A 100 mm mecanum wheel rolls on eight of these soft barrels, each bonded to a bronze core. From the roller's middle, the core is 11 mm thick out to 6 mm, tapers to 8 mm thick at 18 mm and stays so to 26 mm, where a 10 mm lip, 0.6 mm wide, ends it. The roller's axis crosses the wheel's middle plane 39.5 mm from the wheel's axis, at 45 degrees to it, and the eight together must make a round wheel without gaps. The hub turns with them at 27.95 mm radius, and the wheel plates leave a pocket round each end, 15 mm wide at 26.95 mm from the middle and widening by 12 degrees a side towards it. A wheel carries 542 N, or 1,084 N where the floor isn't flat, in dry rooms. The yearly need is 960.

The wheel's circle sets the outline. At the middle the radius is 50 - 39.5 = 10.5 mm, so the barrel is 21 mm thick. From there one arc falls to 13.2 mm at the ends, 52 mm apart. The ends run slightly past the hand-over to the next roller and lie a little inside the wheel's circle, so the load comes on gently. They keep at least 0.7 mm from the pockets, and the middle keeps 1 mm from the hub.

What the core leaves is 5 mm of tread at the middle, about 3 mm at the hand-over and 2.6 mm at the ends. I estimate 11 to 15 % squeeze at 542 N, so I choose a hard polyurethane, 95 Shore A; its life is to be tested.

At 960 a year a mould pays. It closes over the primed core and parts at the barrel's thickest point, so both halves draw freely. The edges are rounded 0.5 mm.

The part in CadQuery (millimetres):

```python
"""Roller tread. 5 thick at the middle and 3 where the rollers hand over; the full load squeezes it 11 and 15 % there."""

import cadquery as cq

ROLLER_D = 21
ROLLER_END_D = 13.2
ROLLER_L = 52
TREAD_EDGE = 0.5
CORE_D, CORE_END_D, CORE_CROWN = 11, 8, (6, 18)  # it tapers between these distances from its middle


def barrel_section():
    """Half the roller's barrel. It runs 1 past the point where the next roller takes over, and its ends fall 0.1 short of the wheel's circle, to ease the load on."""
    end = ROLLER_END_D / 2
    return (
        cq.Sketch()
        .arc((end, -ROLLER_L / 2), (ROLLER_D / 2, 0), (end, ROLLER_L / 2))
        .segment((0, ROLLER_L / 2))
        .segment((0, -ROLLER_L / 2))
        .close()
        .assemble()
        .vertices(">X")
        .fillet(TREAD_EDGE)
        .reset()
    )


def both_ends(half):
    """The corners of one end, and their mirror images at the other."""
    return [(r, -z) for r, z in reversed(half)] + half


CORE_OUTSIDE = [(CORE_D / 2, CORE_CROWN[0]), (CORE_END_D / 2, CORE_CROWN[1]), (CORE_END_D / 2, ROLLER_L / 2)]

core = (
    cq.Workplane("XZ")
    .polyline(both_ends([*CORE_OUTSIDE, (0, ROLLER_L / 2)]))
    .close()
    .revolve(360, (0, 0, 0), (0, 1, 0))
)
tread = (
    cq.Workplane("XZ")
    .placeSketch(barrel_section())
    .revolve(360, (0, 0, 0), (0, 1, 0))
    .cut(core)
)

result = tread
```
